Please design the contact that takes a 1.59 mm pin and passes 3 A at 24 V. A plug holds six, so we need 120,000 a year.

Heights count from the plug's mating face. The contact drops from behind into a plastic hole. The hole is at least 2.55 wide from 2.0 to a ledge at 12.5, then 3.35 wide to 25, with a flat 1.4 from the axis. There a cap closes it, 3 thick, with a 2.7 hole for whatever passes through. The metal body round the group ends at 35.5, and the next contact's axis is 4.2 away.

A fitter joins a conductor of 0.5 to 1.5 mm² at the rear, from the side of the flat, without special tools. The pin may need at most 5 N to push in, and must still be gripped after 500 matings.

The pin's grip decides the front. Two tines, 9 mm long and 0.4 mm thick, are closed to 1.4 mm at the mouth. A 1.59 pin moves each by 0.095 mm, which stresses the root to 3 x 110,000 x 0.095 x 0.55 / 9² = 213 MPa. Phosphor bronze springs back from that. I estimate 4 N a tine, or 2 x 4 x 0.3 = 2.4 N of drag, half of what is allowed. Gold plating is meant to keep the contact good over 500 matings.

The piece is turned from rod, drilled at both ends and slit 0.4 wide. A 3.2 mm collar fills the length from ledge to cap, so it takes push and pull. Its flat, 1.3 from the axis, stops turning.

A screw has no room at a 4.2 mm pitch and a crimp needs its own tool, so the rear is a solder cup, 1.7 wide and 5 deep. Its last 3 mm, from 35.5 to 38.5, is cut half away on the side of the flat, where the iron clears the body.

The model, in build123d:

```python
"""Socket. Two closed tines in front, a collar with a flat against turning, and a solder cup that opens toward +X."""

from math import radians, tan
from build123d import *

SOCKET_Z = 2.2
SOCKET_TOP = 38.5
SOCKET_D, SOCKET_BORE, BORE_TOP = 2.5, 1.7, 12
COLLAR_D, COLLAR_Z, COLLAR_FLAT = 3.2, 12.5, 1.3
SLIT_W, TINE_L, TINE_LEAD = 0.4, 9, 0.2
THROAT_D = 1.4  # the tines are closed to this, and each presses the pin with about 4 N
CUP_DEPTH, CUP_CUT, CUP_EDGE = 5, 3, 0.15  # solder cup for 0.5 to 1.5 mm2
DRILL_POINT = 140
INSERT_L = 25
ON_BASE = (Align.CENTER, Align.CENTER, Align.MIN)


def half_section(*corners):
    """Half the section of a round piece, from (diameter, height) corners."""
    return Polygon(*[(d / 2, z) for d, z in corners], align=None)


def corner(sketch, d, z):
    return sketch.vertices().sort_by_distance((d / 2, z, 0))[0]


def tine(mouth, throat):
    """Half a slit tube with a lead-in, leaning inward from its root."""
    closed = (SOCKET_BORE - throat) / 2
    lean = Vector(-closed, 0, -TINE_L)
    with BuildPart() as half:
        with BuildSketch(Plane.XY.offset(mouth + TINE_L)):
            Circle(SOCKET_D / 2)
            Circle(SOCKET_BORE / 2, mode=Mode.SUBTRACT)
            split(bisect_by=Plane.YZ.offset(SLIT_W / 2))
        extrude(amount=lean.length, dir=lean)
        with Locations((-closed, 0, mouth)):
            Cone(SOCKET_BORE / 2 + TINE_LEAD, TINE_LEAD, SOCKET_BORE / 2, align=ON_BASE, mode=Mode.SUBTRACT)
    return half.part


mouth = SOCKET_Z
top = SOCKET_TOP
throat = THROAT_D

point, cup, root = SOCKET_BORE / 2 / tan(radians(DRILL_POINT / 2)), top - CUP_DEPTH, mouth + TINE_L
with BuildPart() as socket:
    with BuildSketch(Plane.XZ) as section:
        half_section(
            (SOCKET_BORE, root), (SOCKET_D, root), (SOCKET_D, COLLAR_Z), (COLLAR_D, COLLAR_Z), (COLLAR_D, INSERT_L), (SOCKET_D, INSERT_L),
            (SOCKET_D, top), (SOCKET_BORE, top), (SOCKET_BORE, cup), (0, cup - point), (0, BORE_TOP + point), (SOCKET_BORE, BORE_TOP))
        chamfer(corner(section, SOCKET_D, top), CUP_EDGE)
    revolve(axis=Axis.Z)
    with PolarLocations(0, 2):
        add(tine(mouth, throat))
    with Locations((COLLAR_FLAT, 0, COLLAR_Z), (0, 0, top - CUP_CUT)):
        Box(COLLAR_D, COLLAR_D, INSERT_L - COLLAR_Z, align=(Align.MIN, Align.CENTER, Align.MIN), mode=Mode.SUBTRACT)

result = socket.part
```
